Clean air leaves a blower inside a sheet metal box and has to reach a hose outside; this part makes the connection. All positions are from the outer face of the box's 2 mm wall, outward positive.

The blower's outlet is a round horn with a 40 mm bore, and its end face is at −7 mm. A rubber grommet in a 52 mm hole in the wall has a 45 mm bore, and its inner lip ends at −4.5 mm. Outside, a rubber cuff for a 40 mm tube covers the part from 70 to 105 mm and is clamped by a hose clip. The air is at 0.25 bar, about 29 L/s. The hose tugs as the machine turns, and must not pull the part out of the blower. Rain falls on the outside. Yearly number: 80.

What holds this part against the tug of the hose is a collar, 55 mm in diameter and 2.5 mm thick. It exactly fills the space between the horn's end and the grommet's lip, so the part can move neither way once the blower is bolted in. No screw is needed.

Inward of the collar a 20 mm long plug of 40.1 mm presses into the horn. Outward, the body is 45 mm to fill the grommet, then tapers between 50 and 60 mm to the 40 mm that the cuff wants.

It is turned from acetal rod, from both ends. Acetal does not rust and gives a little in the press fit. The bore is 35 mm throughout, which leaves 2.5 mm of wall under the clip and an air speed of about 30 m/s. An 8 mm hole is drilled in the underside at 64 mm, just short of the cuff.

The part in OpenSCAD (millimetres):

```openscad
// Exhaust stub. z points out of the box, from the outer face of its wall; x points up.

$fn = 96;

LEAD_IN = 1;
LINE_D = 40;
GLAND_GRIP = 0.1;
BLOWER_W = 250;
BLOWER_T = 2;
HORN_D = 45;
HORN_L = 118;
GROMMET_LIP = 2.5;
EXHAUST_L = 105;
EXHAUST_BORE = 35;
// in the stub's underside, just short of its cuff
BLEED_HOLE = 8;
BLEED_IN = 41;
NOZZLE_COLLAR = 55;
NOZZLE_PLUG = 20;

HORN_END = HORN_L - BLOWER_W / 2;
HORN_PLUG = (LINE_D + GLAND_GRIP) / 2;
GROMMET_BACK = -BLOWER_T - GROMMET_LIP;

// Profiles are lists of corners [radius, z].
PLUG_PROFILE = [
    [HORN_PLUG - LEAD_IN, HORN_END - NOZZLE_PLUG],
    [HORN_PLUG, HORN_END - NOZZLE_PLUG + LEAD_IN],
    [HORN_PLUG, HORN_END],
    [NOZZLE_COLLAR / 2, HORN_END]
];
NECK_PROFILE = concat(PLUG_PROFILE, [
    [NOZZLE_COLLAR / 2, GROMMET_BACK],
    [HORN_D / 2, GROMMET_BACK]
]);
EXHAUST_PROFILE = concat(NECK_PROFILE, [
    [HORN_D / 2, EXHAUST_L - 55],
    [LINE_D / 2, EXHAUST_L - 45],
    [LINE_D / 2, EXHAUST_L]
]);

// It plugs a blower's horn and passes the box's wall at z = 0; its collar is trapped between the two.
module horn_nozzle(profile) {
    rotate_extrude()
        polygon(concat(
            [[EXHAUST_BORE / 2, profile[0][1]]],
            profile,
            [[EXHAUST_BORE / 2, profile[len(profile) - 1][1]]]
        ));
}

difference() {
    horn_nozzle(EXHAUST_PROFILE);
    translate([0, 0, EXHAUST_L - BLEED_IN])
        rotate([0, -90, 0])
            cylinder(d = BLEED_HOLE, h = HORN_D);
}
```
